- Part of the friction brake in a mannequin's joints. It passes the springs' force on to a friction washer, and must not turn with the moving side.
- Datum: the pivot's axis.
- Pivot: a screw with an 8 mm shoulder.
- On one side: a friction washer, 24 mm across. On the other: a disc spring, 20 mm across, pressing with 1,270 N.
- A fixed stop pin, 8 mm thick, stands parallel to the pivot, 16.5 mm from it, and reaches through this part. In five of the seven brakes it ends level with the face on the spring's side, in the other two 1 mm beyond it.
- Friction coefficient at the washer: about 0.25.
- Indoors, no lubrication, no maintenance.
- 700 a year, seven in each mannequin.

If this plate turned, the screw would be twisted and could loosen, and only one of the brake's faces would work. The stop pin is already there, so the plate reaches out to it and is held by it.

It is a drop-shaped piece of 2 mm stainless sheet, laser-cut. Both holes are 8.2 mm, so it slides freely along screw and pin as the springs settle. The round part is 25 mm across and supports the whole washer. An ear of 7.5 mm radius leaves 3.4 mm of metal round the pin.

The washer drags with 0.25 x 1,270 N x 8.7 mm = 2.8 N m, which is 170 N at the pin. Where the pin ends level with the plate, its chamfer, some 1.6 mm long, leaves 0.4 mm of the hole's edge to bear: 170 N / (8 mm x 0.4 mm) = 53 MPa, about a quarter of the steel's yield strength of some 200 MPa. But such a pin may be 0.5 mm shorter than its nominal length, and then only the chamfer would bear. So it must be set by this end, level with the plate, and not by its far end. Stainless steel needs no coating, which the washer would wear off.

CAD program (build123d, mm):

```python
"""Pressure plate. The stop pin keeps it from turning, so both friction washers work and the screw sees no torque."""

import math
from build123d import *

FRICTION_D = 24
PRESSURE_THICK = 2
STOP_R = 16.5
STOP_EAR = 7.5
PIVOT_D = 8
STOP_HOLE = PIVOT_D + 0.2
HIGH = (Align.CENTER, Align.CENTER, Align.MAX)
SIDES = (-1, 1)


def outline(points):
    """A face through (u, v) points; a third number rounds that corner."""
    face = Face(Wire.make_polygon([p[:2] for p in points]))
    for u, v, *r in points:
        if r:
            face = face.fillet_2d(r[0], [min(face.vertices(), key=lambda c: math.hypot(c.X - u, c.Y - v))])
    return face


def prism(axis, shape, start, end, mode=Mode.ADD):
    """Extrudes an outline or a sketch along x (drawn in y, z), y (drawn in x, z) or z."""
    plane = {"x": Plane.YZ.offset(start), "y": Plane.XZ.offset(-start), "z": Plane.XY.offset(start)}[axis]
    with BuildSketch(plane) as profile:
        add(outline(shape) if isinstance(shape, list) else shape)
    extrude(profile.sketch, end - start, dir=[axis == k for k in "xyz"], mode=mode)


def bore(places, d, depth):
    with Locations(*places):
        Cylinder(d / 2, depth, align=HIGH, mode=Mode.SUBTRACT)


def polar(r, degrees):
    return r * math.cos(math.radians(degrees)), r * math.sin(math.radians(degrees))


def teardrop(r=FRICTION_D / 2 + 0.5):
    """A disc with an ear round the stop pin, which lies on +x."""
    lean = math.degrees(math.acos((r - STOP_EAR) / STOP_R))
    a, b = ([Vector(x, 0) + Vector(*polar(radius, side * lean)) for side in SIDES] for x, radius in ((0, r), (STOP_R, STOP_EAR)))
    return Face(Wire([Edge.make_three_point_arc(a[1], (-r, 0), a[0]), Edge.make_line(a[0], b[0]), Edge.make_three_point_arc(b[0], (STOP_R + STOP_EAR, 0), b[1]), Edge.make_line(b[1], a[1])]))


with BuildPart() as plate:
    prism("z", teardrop(), 0, PRESSURE_THICK)
    bore([(x, 0, PRESSURE_THICK) for x in (0, STOP_R)], STOP_HOLE, PRESSURE_THICK)

result = plate.part
```
